- Floor of a benchtop chiller's cabinet. x is from the middle, y forward from the rear, z up from the bench, in mm.
- Four feet, 24 high, screwed from below with M4: (±96, 60), (±96, 450).
- Compressor on M6 studs: x −97.8 and 3.8, y 167.5 and 332.5. Accumulator's own M6 stud: (18, 44).
- Units with M4 threads: condenser (±72, 389), evaporator bracket (−99, 26) and (−55, 26), pump stand x 26 and 89, y 168 and 218.
- Pipe clips, M4 from above: (96, 280), (54, 265), (48, 120.3), (−15, 139), (−51, 86.4).
- Drain tube's grommet, 16 mm: (−101, 410).
- End walls: inner faces y 2.5 and 483.25, 4.5 mm holes at x ±97, z 39. Their side lips end at y 17.75 and 468. Side panels' inner faces: x ±122.
- Lifting hangs 300 N from the end walls, up to 150 N at one screw. Dew may drip.
- 2,000 a year.

The base ties the feet, the end walls and the cooling units together, and hangs from the end walls when lifted. It is turret-punched from 1.5 mm galvanised steel and bent. The zinc protects it from dripping dew without paint.

- Rims 22 mm high stiffen all four sides, and the end rims take the end walls' screws. The side rims stop 0.75 mm short of the end walls' lips.
- Screws that end in the base run in tapped collars 1.3 mm high. With the sheet that is 2.8 mm, or four turns of M4, where the sheet alone gives two. A rim screw at 150 N bears at 150 / (4 × 2.8) = 13 MPa.
- The feet's collars point up and the clips' collars point down, so both parts sit flat.
- Units with M4 threads get 4.5 mm holes and are screwed from below.
- The compressor's 6 mm holes take self-clinching studs.

CAD program (build123d, mm):

```python
"""Base. Pan with four rims"""

from math import cos, radians, tan
from build123d import *

LENGTH = 486
FLOOR_Z = 24
SKIN, FRAME, PLATE = 1, 1.5, 3  # sheet of covers, chassis and brackets, bent at a radius of one thickness
RELIEF, LIP, COLLAR_H = 4, 16, 1.3  # corner relief, stiffening flange, tapped collar (four turns of M4 with the sheet)
M4_CLEAR = 4.5
PANEL_PLAY = 0.25  # of the side panels over the chassis, for three coats of powder
BASE_TOP, REAR_IN, FRONT_OUT = FLOOR_Z + FRAME, SKIN + FRAME, LENGTH - SKIN - PANEL_PLAY
FRONT_IN, CHASSIS_X = FRONT_OUT - FRAME, 120.5
BASE_RIM_Z = 46
KEYHOLE_X = -64
KEYHOLE_Z = (124, 197)
PORTS = [(93.5, 170), (93.5, 77)]
DRAIN_AT = (-87, 66)
FOAM = 6
OVERFLOW_AT = (-101, 410)
OVERFLOW_HOLE = 16
FLANGE_T = 4
DRAIN_BACK = 1.5
DRAIN_Y = REAR_IN + FLANGE_T + DRAIN_BACK + PLATE  # inner face of the drain bracket
HOSE_D = 18
PUMP_AT = (73, 125, 128)
STAND_X = (38, 101)
STAND_Y = 193
DRAIN_TEE = (PUMP_AT[0], 331, PUMP_AT[2])
DRAIN_LANE = 120
COMPRESSOR_AT = (-47, 250)
MOUNT_PITCH = (101.6, 165)
TUBE_PITCH = 30
TUBES = 16
CONDENSER_AT = (455, 153.5)
ROW_PITCH = TUBE_PITCH * cos(radians(30))
TUBE_AT = [(CONDENSER_AT[0] + (i % 2 - 0.5) * ROW_PITCH, CONDENSER_AT[1] + ((TUBES - 1) / 2 - i) * TUBE_PITCH / 2) for i in range(TUBES)]
EVAP_AT = (KEYHOLE_X, sum(KEYHOLE_Z) / 2)
EVAP_DEPTH = 30
EVAP_PITCH = (32, 107)
EVAP_STUBS = (18, 14)
EVAP_FACE = DRAIN_Y + FOAM + EVAP_DEPTH
(COOLANT_X, FEED_X), (LOW_Z, HIGH_Z) = ((middle - pitch / 2, middle + pitch / 2) for middle, pitch in zip(EVAP_AT, EVAP_PITCH))
ACCUMULATOR_AT = (18, 44)
TUBE = 8
LAP = 8
TEE_ARM = 15
TEE_SEAT = TEE_ARM - LAP
LIQUID_Z = TUBE_AT[-1][1]
LANE_X = 110
TEE_2 = (FEED_X, EVAP_FACE + EVAP_STUBS[0] + TEE_SEAT, LOW_Z)
CAPILLARY_D = 2
CAPILLARY_R = 18
CAPILLARY_PITCH = 2.4
CAPILLARY_TURNS = 12
CAPILLARY_X = -22
DRIER_AT = (48, TEE_2[1] + CAPILLARY_TURNS * CAPILLARY_PITCH, LIQUID_Z)
DRIER_D = 19
(PORT_X, INLET_Z), (_, OUTLET_Z), (DRAIN_X, DRAIN_Z) = *PORTS, DRAIN_AT
CLIPS = {  # pipe clips on the base: diameter, width, places with the screw toward their x
    "Line clip": (TUBE, 10, [Location((LANE_X, 280, LIQUID_Z), 180)]),
    "Drier clip": (DRIER_D, 12, [Location(DRIER_AT, 90)]),
    "Coil clip": (2 * CAPILLARY_R + CAPILLARY_D, 25, [Location((CAPILLARY_X, (TEE_2[1] + DRIER_AT[1]) / 2, LIQUID_Z + CAPILLARY_R), 180)]),
    "Hose clip": (HOSE_D, 10, [Location((DRAIN_TEE[0], 265, DRAIN_Z), 180), Location((-15, DRAIN_LANE, DRAIN_Z), 90)]),
}
CLIP_TAB = (10, 2)  # from pipe to screw, thickness


def grid(middle, pitch):
    return [(middle[0] + i * pitch[0] / 2, middle[1] + j * pitch[1] / 2) for i in (-1, 1) for j in (-1, 1)]


def both(x, *others):
    return [(side * x, v) for side in (1, -1) for v in others]


BASE_SCREWS = both(97, 39)
SHROUD_SCREWS = both(72, 389)
FEET = both(96, 60, 450)
DRAIN_FOOT_SCREWS = [(-99, 26), (-55, 26)]
STAND_SCREWS = [(x - 12, STAND_Y + side * 25) for x in STAND_X for side in (-1, 1)]
CLIP_SCREWS = [tuple((place * Pos(d / 2 + CLIP_TAB[0], 0)).position)[:2] for d, _, places in CLIPS.values() for place in places]
MOUNTS = grid(COMPRESSOR_AT, MOUNT_PITCH)
CUT = Mode.SUBTRACT


def wall(y):
    """Sketch plane in x and z that looks to the rear."""
    return Plane.XZ.offset(-y)


def floor(z):
    return Plane.XY.offset(z)


def flank(x):
    """Sketch plane in y and z that looks to the right."""
    return Plane.YZ.offset(x)


def rounds(plane, points, d, depth, mode=Mode.ADD, taper=0):
    """Round bosses or holes from a plane."""
    pin = revolved([(0, 0), (d / 2, 0), (d / 2 - abs(depth) * tan(radians(taper)), depth), (0, depth)])
    add([plane.location * Pos(at) * pin for at in points], mode=mode)


def collars(face, points, side=1, thread=4):
    """Tapped collars that stand on a face of chassis sheet, on that side of its plane."""
    rounds(face, points, thread + FRAME, side * COLLAR_H)
    rounds(face.offset(side * COLLAR_H), points, thread, -side * (COLLAR_H + FRAME), CUT)


def folded(plane, corners, t, width, radius=None):
    """Sheet bent along a middle line through the corners."""
    with BuildPart(mode=Mode.PRIVATE) as strip:
        with BuildSketch(plane):
            with BuildLine():
                FilletPolyline(*corners, radius=(radius or t) + t / 2)
            trace(line_width=t)
        extrude(amount=width, dir=plane.z_dir)
    add(strip.part)


def turned(outline, place=Location(), mode=Mode.ADD):
    """An outline of (radius, z), revolved."""
    with BuildPart(mode=Mode.PRIVATE) as body:
        with BuildSketch(Plane.XZ):
            Polygon(*outline, align=None)
        revolve(axis=Axis.Z)
    add(place * body.part, mode=mode)


def revolved(outline):
    with BuildPart() as piece:
        turned(outline)
    return piece.part


z, rear, front = FLOOR_Z + FRAME / 2, REAR_IN + FRAME / 2, FRONT_IN - FRAME / 2
x = CHASSIS_X - RELIEF
with BuildPart() as base:
    folded(flank(-x), [(rear, BASE_RIM_Z), (rear, z), (front, z), (front, BASE_RIM_Z)], FRAME, 2 * x)
    folded(wall(FRONT_IN - LIP), [(-CHASSIS_X, BASE_RIM_Z), (-CHASSIS_X, z), (CHASSIS_X, z), (CHASSIS_X, BASE_RIM_Z)],
           FRAME, FRONT_IN - REAR_IN - 2 * LIP)
    collars(floor(BASE_TOP), FEET)
    collars(floor(FLOOR_Z), CLIP_SCREWS, -1)
    collars(wall(REAR_IN + FRAME), BASE_SCREWS, -1)
    collars(wall(FRONT_IN - FRAME), BASE_SCREWS)
    rounds(floor(FLOOR_Z), SHROUD_SCREWS + DRAIN_FOOT_SCREWS + STAND_SCREWS, M4_CLEAR, FRAME, CUT)
    rounds(floor(FLOOR_Z), MOUNTS, 6, FRAME, CUT)  # self-clinching studs M6
    rounds(floor(FLOOR_Z), [ACCUMULATOR_AT], 6.6, FRAME, CUT)
    rounds(floor(FLOOR_Z), [OVERFLOW_AT], OVERFLOW_HOLE, FRAME, CUT)

result = base.part
```
